This part closes the back of a patrol robot's battery tub, 200 mm wide and 126 mm high, against a rubber gasket, and keeps out hose water. Measured from the middle and from the tub's underside, six M5 nuts wait at ±78 mm, 18, 54 and 90 mm up. Two steel guard bars, 14 mm thick, pass through at ±76 mm, 112 mm up, and are welded in; the wheels can push them against a post with 1.1 kN. A steel rib, 4 mm thick and 24 mm deep, runs from bar to bar behind the plate and is welded to all three. A battery switch with a 22 mm neck sits in the middle, 82 mm up. An insulator, 144 × 36 mm, lies on the outside, centred 25 mm up, with M3 screws at ±65 mm. Four live bushes, 12 mm across, stand behind it at ±17 and ±47 mm and must not touch metal. It comes off for every battery change; 100 a year.

The guard bars are steel and have to be welded in, so the plate is steel too: 3 mm S355, flat and laser-cut. That thickness also gives the insulator's two M3 screws a thread one diameter deep, drilled and tapped after cutting.

The live bushes call for the largest hole. One window of 114 × 24 mm leaves 4 mm of air beside the outer bushes and 6 mm above and below. The insulator still laps it by 15 mm at the ends and 6 mm along the sides, so it can be sealed there.

The bars get 14.2 mm holes, so they slip in before welding. The rib takes their bending, which the flat plate couldn't: the plate's whole section yields at 67 N m, a bar at 96 and the rib at 136, so a bar that is hit far out bends before its root gives way. The switch gets 22.3 mm, and the six screws 5.5 mm. The lower corners have a 7 mm radius, like the outside of the tub's bends, so nothing sticks out to catch. Plate, bars and rib are powder coated together after welding.

CAD program (FreeCAD, mm):

```python
"""Rear plate, drawn in its place on the robot.

z is the height above the ground, with the tub's underside at 140; +y points to the back, and the plate's inner face is at y = 290.
"""

import math
import FreeCAD as App
import Part
from FreeCAD import Vector

Y = Vector(0, 1, 0)
SIDES = (-1, 1)
CLEAR = {3: 3.4, 4: 4.5, 5: 5.5, 6: 6.6}
SEAM_GAP = 0.4
PLATE = 3
TUB_HALF = 100
TUB_END = 290
TUB_BOTTOM = 140
TUB_TOP = 266
END_SCREWS = [(s * 78, z) for s in SIDES for z in (158, 194, 230)]
END_PLATE = [(TUB_HALF, TUB_BOTTOM, 7), (TUB_HALF, TUB_TOP - SEAM_GAP, 3), (-TUB_HALF, TUB_TOP - SEAM_GAP, 3), (-TUB_HALF, TUB_BOTTOM, 7)]
GUARD_D = 14
GUARD_X = 76
GUARD_Z = 252
CONTACT_X = 32
CONTACT_Z = 165
CONTACT_SIZE = (50, 24)
INSULATOR_SIZE = (144, 36, 5)
ISOLATOR_AT, ISOLATOR_HOLE = (0, 222), 22.3


def rounded(points, radii):
    """A flat outline through points in space, with a radius at each corner."""
    arcs = []
    for k, (p, radius) in enumerate(zip(points, radii)):
        back = (points[k - 1] - p).normalize()
        on = (points[(k + 1) % len(points)] - p).normalize()
        half = back.getAngle(on) / 2
        start = p + back * (radius / math.tan(half))
        middle = p + (back + on).normalize() * (radius / math.sin(half) - radius)
        end = p + on * (radius / math.tan(half))
        arcs.append((start, middle, end))
    edges = []
    for k, (start, middle, end) in enumerate(arcs):
        edges.append(Part.Arc(start, middle, end).toShape())
        edges.append(Part.LineSegment(end, arcs[(k + 1) % len(arcs)][0]).toShape())
    return Part.Wire(edges)


def slab(points):
    """A piece as thick as the plate, from (x, z, corner radius)."""
    wire = rounded([Vector(x, TUB_END, z) for x, z, r in points], [r for x, z, r in points])
    return Part.Face(wire).extrude(Y * PLATE)


def holes(d, mouths):
    """Plain holes through the plate, as cylinders to cut at (x, z)."""
    return [Part.makeCylinder(d / 2, PLATE, Vector(x, TUB_END, z), Y) for x, z in mouths]


def opening(width, height, corner, x, z):
    """A window with round corners, as a piece to cut."""
    return slab([(x + sx * width / 2, z + sy * height / 2, corner) for sx, sy in ((-1, -1), (1, -1), (1, 1), (-1, 1))])


def end_plate():
    """The plate's outline, with the holes for screws and guard bars."""
    cuts = holes(CLEAR[5], END_SCREWS)
    cuts += holes(GUARD_D + 0.2, [(s * GUARD_X, GUARD_Z) for s in SIDES])
    return slab(END_PLATE).cut(cuts)


INSULATOR_SCREWS = [(s * (INSULATOR_SIZE[0] / 2 - 7), CONTACT_Z) for s in SIDES]

cuts = holes(ISOLATOR_HOLE, [ISOLATOR_AT])
cuts.append(opening(2 * CONTACT_X + CONTACT_SIZE[0], CONTACT_SIZE[1], 5, 0, CONTACT_Z))  # keeps clear of the live bushes
cuts += holes(3, INSULATOR_SCREWS)
plate = end_plate().cut(cuts)

result = plate
Part.show(result)
```
